On the back of a load port's door sits the drive that unlocks wafer pods. It needs a cover, since the door moves about in a clean chamber. Datum: the middle of the door's rear face.

- Drive: a rod sweeps ±156 mm sideways. Motor, levers and fittings lie from 10 mm below to 110 mm above the middle and stand up to 47.2 mm off the door.
- Supports: two pillars, 50 mm high with M4 threads, 163 mm to each side and 49 mm up.
- A cable of 4.8 mm and a 3 mm hose come up from below, on the middle line, 31 mm off the door.
- Room: the arm that carries the door ends 56 mm below the middle. A frame round the cover leaves 380 mm of width and 164 mm above the middle.
- Motion: 45 mm back and 360 mm down, at up to 150 mm/s.
- Wiped with alcohol. 120 a year.

The cover rides on the door, so it should be light. A folded box of 1 mm aluminium 5052 has about 111,000 mm² of sheet: 111 cm³ × 2.7 = 0.30 kg. In steel it would be nearly three times that. Laser cutting and folding need no special tool at 120 a year, and anodising gives a face that can be wiped.

- **Width, 350 mm:** the rod has 18 mm to spare at each end, and the frame outside stays 15 mm away.
- **Height, 176 mm:** from 39 mm below the middle to 137 mm above it. That covers the drive and stays 17 mm above the arm.
- **Depth:** the back rests on the 50 mm pillars, 2.8 mm behind the motor's plug. The sides end 0.5 mm before the door, so the box seats on the pillars and not on its edges.
- **Lines:** a slot in the lower side, 20 mm wide, runs from 41 mm off the door to the side's free edge. A closed hole would keep the unscrewed cover threaded on the cable and hose until they are unplugged; from the slot it lifts straight off. The bare 1 mm edge could chafe them, so 93 mm of EPDM edge trim, which stands alcohol, is glued round the slot and cut flush with the free edge. With 2 mm of rubber on each flank, 16 mm is left for the 7.8 mm that cable and hose take side by side.

Two M4 screws from behind hold it, so the drive can be uncovered without taking the door off.

The model, in build123d:

```python
"""Door cover. The origin is the middle of the back's outer face, 51 mm off the door and 49 mm above the door's middle; y points down, z away from the door."""

from build123d import *

X, Y, Z = Vector(1, 0, 0), Vector(0, 1, 0), Vector(0, 0, 1)
HERE = Location()
ORIGIN = Vector(0, 0, 0)
CUT = Mode.SUBTRACT
CAP, BUTTON, FLANGED, SUNK, GRUB = "ISO4762", "ISO7380", "ISO 7380-2", "ISO10642", "ISO4026"
CLEAR = {3: 3.4, 4: 4.5, 5: 5.5, 6: 6.6, 8: 9}
PANEL_HOLE = 6
COUNTERBORE = {3: 6.2, 4: 8, 5: 9.5, 6: 11, 8: 14}
HEADS = {  # diameter, height, key
    CAP: {3: (5.5, 3, 2.5), 4: (7, 4, 3), 5: (8.5, 5, 4), 6: (10, 6, 5), 8: (13, 8, 6)},
    BUTTON: {3: (5.7, 1.65, 2), 4: (7.6, 2.2, 2.5), 5: (9.5, 2.75, 3), 6: (10.5, 3.3, 4)},
    FLANGED: {4: (7.6, 2.2, 2.5)},
    SUNK: {4: (8.96, 2.48, 2.5), 5: (11.2, 3.1, 3)},
    GRUB: {3: (3, 0, 1.5), 4: (4, 0, 2)},
}


class Row:
    """The screws of one fastening: their heads bear at points, and their shanks run along way through grip, then into the thread."""
    def __init__(self, kind, m, length, points, way, grip):
        self.kind, self.m, self.length, self.points, self.way, self.grip = kind, m, length, points, way, grip

    def moved(self, place):
        return Row(self.kind, self.m, self.length, [point(place, p) for p in self.points], heading(place, self.way), self.grip)


def point(place, p=ORIGIN):
    return (place * Pos(*p)).position


def heading(place, way):
    return point(place, way) - place.position


def grid(xs, ys, zs):
    """Every point with one of these x, y and z; a single number stands for itself."""
    xs, ys, zs = ([v] if isinstance(v, (int, float)) else v for v in (xs, ys, zs))
    return [Vector(x, y, z) for x in xs for y in ys for z in zs]


def both(half, middle=0):
    return (middle - half, middle + half)


SHEET = 1.5
PILLAR = 50
DOOR_COVER = (350, 176, 1)
DOOR_CABLE_SLOT = (20, -10, 9)  # width, closed end, corner radius; open to the lower side's free edge, and lined with 2 mm rubber edge trim
DOOR_COVER_SCREWS = Row(BUTTON, 4, 8, grid(both(163), 0, 0), -Z, DOOR_COVER[2])


def outline(corners, plane):
    """A sketch through corners (u, v) or (u, v, radius)."""
    with BuildSketch(plane) as sketch:
        Polygon(*[c[:2] for c in corners], align=None)
        for u, v, *radius in corners:
            if radius and radius[0]:
                fillet(sketch.vertices().sort_by_distance((u, v, 0))[0], radius[0])
    return sketch.sketch


def prism(corners, span, axis=Z, mode=Mode.ADD, at=HERE):
    """Extrudes corners over a span of the axis; they are (x, y) along Z, (x, z) along Y and (y, z) along X."""
    plane = Plane.XY if axis == Z else Plane.XZ if axis == Y else Plane.YZ
    sketch = outline(corners, Plane(at * Pos(axis * span[0]) * plane.location))
    extrude(sketch, span[1] - span[0], dir=heading(at, axis), mode=mode)


def rect(us, vs, r=0):
    return [(us[0], vs[0], r), (us[1], vs[0], r), (us[1], vs[1], r), (us[0], vs[1], r)]


def block(xs, ys, zs, mode=Mode.ADD):
    prism(rect(xs, ys), zs, mode=mode)


def rods(points, way, d, length, mode=Mode.ADD):
    with Locations(*[Plane(p, z_dir=way).location for p in points]):
        Cylinder(d / 2, length, align=(Align.CENTER, Align.CENTER, Align.MIN), mode=mode)


def drill(points, way, d, depth):
    rods(points, way, d, depth, CUT)


def clear(row, own=HERE, sink=0):
    """Clearance holes for a row of screws, counterbored to sink above the heads' seats."""
    row = row.moved(own.inverse())
    drill([p - row.way * 0.5 for p in row.points], row.way, PANEL_HOLE if row.kind == FLANGED else CLEAR[row.m], row.grip + 1)
    if sink:
        drill(row.points, -row.way, COUNTERBORE[row.m], sink)
    if row.kind == SUNK:
        d, high, _ = HEADS[SUNK][row.m]
        with Locations(*[Plane(p, z_dir=row.way).location for p in row.points]):
            Cone(d / 2, row.m / 2, high, align=(Align.CENTER, Align.CENTER, Align.MIN), mode=CUT)


def folded(path, t):
    """The section of a sheet that lies to the left of path. A corner's third number is its inside radius, else t."""
    points = [Vector(*p[:2]) for p in path]
    normals = [Z.cross(b - a).normalized() for a, b in zip(points, points[1:])]
    near, far = [], []
    for k, p in enumerate(points):
        a, b = normals[max(k - 1, 0)], normals[min(k, len(normals) - 1)]
        inside = path[k][2] if len(path[k]) > 2 else t
        radii = (0, 0) if a is b else (inside + t, inside) if a.cross(b).Z > 0 else (inside, inside + t)
        q = p + (a + b) * (t / (1 + a.dot(b)))
        near.append((p.X, p.Y, radii[0]))
        far.append((q.X, q.Y, radii[1]))
    return near + far[::-1]


def pan(xs, ys, depths, t=SHEET):
    """A sheet with its outer face on z = 0, folded back by depths at its left, right, lower and upper edge."""
    insets = [2 * t * bool(depth) for depth in depths]
    flat_x, flat_y = (xs[0] + insets[0], xs[1] - insets[1]), (ys[0] + insets[2], ys[1] - insets[3])
    block(flat_x, flat_y, (-t, 0))
    for edge, inward, depth, axis, span in zip((*xs, *ys), (1, -1, 1, -1), depths, (Y, Y, X, X), (flat_y, flat_y, flat_x, flat_x)):
        if depth:
            prism(folded([(edge + inward * 3 * t, 0), (edge, 0), (edge, -depth)][::inward], t), span, axis)


w, h, t = DOOR_COVER
with BuildPart() as cover:
    pan(both(w / 2), both(h / 2), [PILLAR + t - 0.5] * 4, t)
    slot, end, r = DOOR_CABLE_SLOT
    prism(rect(both(slot / 2), (-2 * PILLAR, end), r), both(2 * t, h / 2), Y, CUT)
    clear(DOOR_COVER_SCREWS)

result = cover.part
```
